Keeps the windings of a three-tooth rotor off its steel core, one at each end. Heights are from the core's end face.

- Core: hub 4.8 mm, teeth 3 mm wide, shoes from 15.2 to 17.5 mm diameter, slot openings 1.8 mm. Each tooth may have a bump, 0.9 mm across, 0.25 mm high, at 6.5 mm radius.
- Shaft: 2.1 mm.
- Coils: 190 turns of 0.212 mm wire per tooth, wound in place between radii 3 and 7.4 mm, up to a height of about 3.7 mm.
- Commutator, at one end: a sleeve 3.9 mm across, from 0.8 to 3.3 mm, where a 5.7 mm flange begins, with three keys 1 mm wide, to 2.75 mm radius, in line with the slots. It must be timed to the teeth.
- Spacer, at the other end: 3.8 mm across, from 1.3 mm up.
- Room: 18.2 mm magnet bore; 4.1 mm high.
- Windings may reach 200 °C.
- 100,000 a year.

At 200 °C nylon would soften under the wire's pull, so I mould this in PPS with 40% glass. One shape serves both ends of the core, which needs only one mould.

A 0.8 mm plate follows the core's outline but is 3.4 mm wide over the 3 mm teeth, so the wire turns over plastic and not over a steel edge. Three keys reach 1.5 mm down into the slots and keep it from turning. Holes of 1.1 mm clear the bumps.

A collar, 5.7 mm outside and 4.1 mm inside, fences the coils from the shaft. Its three 1.2 mm gaps take the commutator's keys and so time it to the teeth. At the other end the spacer fits inside the same collar. Three guards, each a 60° arc from 7.7 mm radius, hold the coils from outside. Collar and guards stand 2.3 mm above the plate, 3.1 mm in all. The coils' rounded tops rise about 0.6 mm past them, unfenced, and leave 0.4 mm of the room's 4.1 mm.

The part in CadQuery (millimetres):

```python
"""Core insulator."""

import cadquery as cq

MOULDED_PLAY = 0.1  # a side, where a moulding slips into its place
SEAT_D = 2.1
POLES = 3
CORE_D = 17.5
CORE_HUB_D, TOOTH_W, SHOE_D, SLOT_OPENING, CORE_CORNER_R = 4.8, 3, 15.2, 1.8, 0.25
LOCK_D = 0.9
LOCK_AT = 6.5
INSULATOR_T, INSULATOR_LAP, INSULATOR_KEY_L = 0.8, 0.2, 1.5
COLLAR_D, COLLAR_BORE, KEY_W, FENCE_H = 5.7, 4.1, 1.2, 2.3
COIL_FROM = 3
SPOKE_FROM = 1.5  # clear of one another, yet inside every hub and bore

ORIGIN, UP = (0, 0, 0), (0, 0, 1)


def spokes(end, width, height):
    """A bar out to radius end for each pole, the first along X."""
    return (
        cq.Workplane("XY")
        .polarArray((SPOKE_FROM + end) / 2, 0, 360, POLES)
        .rect(end - SPOKE_FROM, width)
        .extrude(height)
    )


def slotted_ring(outside_d, bore_d, slot_w, height):
    """A ring parted by a slot for each pole, the first along X."""
    ring = cq.Workplane("XY").circle(outside_d / 2).circle(bore_d / 2).extrude(height)
    return ring.cut(spokes(CORE_D, slot_w, height))


def star(hub_d, tooth_w, outside_d, height):
    """Hub, three teeth and their shoes."""
    return (
        slotted_ring(outside_d, SHOE_D, SLOT_OPENING, height)
        .rotate(ORIGIN, UP, 180 / POLES)
        .union(cq.Workplane("XY").circle(hub_d / 2).extrude(height))
        .union(spokes(SHOE_D / 2 + 0.2, tooth_w, height))
        .edges("|Z")
        .fillet(CORE_CORNER_R)
    )


def make_insulator():
    """It lies on the core at z = 0; three keys hang into the slots, and a collar and three guards fence the coils."""
    hub_d, outside_d, top = 2 * COIL_FROM + 0.6, CORE_D - 0.1, INSULATOR_T + FENCE_H
    insulator = star(hub_d, TOOTH_W + 2 * INSULATOR_LAP, outside_d, INSULATOR_T)

    keys = (
        slotted_ring(hub_d, CORE_HUB_D + 2 * MOULDED_PLAY, TOOTH_W + 2 * MOULDED_PLAY, INSULATOR_KEY_L)
        .edges("|Z")
        .fillet(CORE_CORNER_R)
        .translate((0, 0, -INSULATOR_KEY_L))
    )
    collar = (
        slotted_ring(COLLAR_D, COLLAR_BORE, KEY_W, FENCE_H)
        .rotate(ORIGIN, UP, 180 / POLES)
        .translate((0, 0, INSULATOR_T))
    )
    insulator = insulator.union(keys).union(collar)

    guard = (
        cq.Workplane("XZ")
        .polyline([
            (SHOE_D / 2 + 0.1, INSULATOR_T),
            (SHOE_D / 2 + 1, INSULATOR_T),
            (SHOE_D / 2 + 0.95, top),
            (SHOE_D / 2 + 0.15, top),
        ])
        .close()
        .revolve(60, (0, 0, 0), (0, 1, 0))
        .rotate(ORIGIN, UP, -30)
    )
    for pole in range(POLES):
        insulator = insulator.union(guard.rotate(ORIGIN, UP, pole * 360 / POLES))

    return (
        insulator.copyWorkplane(cq.Workplane("XY", origin=(0, 0, top)))
        .pushPoints([(0, 0)])
        .hole(SEAT_D + 2 * MOULDED_PLAY)
        .polarArray(LOCK_AT, 0, 360, POLES)
        .hole(LOCK_D + 2 * MOULDED_PLAY)
    )


result = make_insulator()
```
